This post carries a six-axis robot arm above its base. It stands between a base plate whose top is 220 mm above the floor and a head plate whose underside is at 1,121 mm. Both are steel. Sideways they are centred on the post; from its axis the base plate reaches 90 mm to the front and 250 mm to the rear, the head plate 95 mm and 115 mm.

The arm with its load weighs about 90 kg. At full reach it puts 680 N m of bending on the post, and up to 1,150 N m in a hard stop, from any direction. With 680 N m, the post's own tilt may lower the tool by no more than 0.5 mm at 1,600 mm from the axis.

A 9 mm cable and a 6 mm air hose come from the cabinet in front, 480 mm above the floor, through a grommet for a 25 mm hole. They leave through the middle of the head plate. The cabinet's back is 96 mm in front of the axis, and the casing's sides are 166 mm from it. Build 120 a year.

Stiffness rules here, not strength. I start from square tube in S235, since it gives flat ends for both plates and room inside for cable and hose.

The free length is 1,121 - 220 = 901 mm. A 140 x 8 mm tube has a second moment of about 11.5 million mm⁴ with its rounded corners. Its top then turns by 680,000 x 901 / (210,000 x 11.5 million) = 0.00025 rad, which is 0.4 mm at the tool. A 100 x 5 mm tube would give 1.7 mm. Stress is no concern: 1,150 N m makes about 7 MPa.

With 140 mm the front face stands 26 mm from the cabinet's back, enough for the cable to cross.

The tube is sawn to length and gets a single hole, 25 mm, in its front wall 260 mm above its lower end. The hole is drilled in a jig.

The model, in FreeCAD:

```python
"""Column. Its lower end is z = 0, 220 mm above the floor; its front, toward the cabinet, looks to -Y."""

import FreeCAD as App
import Part
from FreeCAD import Vector

DECK_Z = 200
TOP_Z = 1140
COLUMN = 140
COLUMN_WALL = 8
COLUMN_PLATE_T = 20
HEAD_T = COLUMN_PLATE_T - 1  # faced after welding
DUCT_Z = 480
DUCT_D = 25


def rounded_bar(w, h, r, length):
    bar = Part.makeBox(w, h, length, Vector(-w / 2, -h / 2, 0))
    return bar.makeFillet(r, [e for e in bar.Edges if e.BoundBox.ZLength > length / 2])


def box_section(w, h, wall, length):
    outer = rounded_bar(w, h, 2 * wall, length)
    return outer.cut(rounded_bar(w - 2 * wall, h - 2 * wall, wall, length))


COLUMN_L = TOP_Z - DECK_Z - COLUMN_PLATE_T - HEAD_T

column = box_section(COLUMN, COLUMN, COLUMN_WALL, COLUMN_L)
duct = Part.makeCylinder(
    DUCT_D / 2,
    COLUMN_WALL,
    Vector(0, -COLUMN / 2, DUCT_Z - DECK_Z - COLUMN_PLATE_T),
    Vector(0, 1, 0),
)
column = column.cut(duct)

result = column
Part.show(result)
```
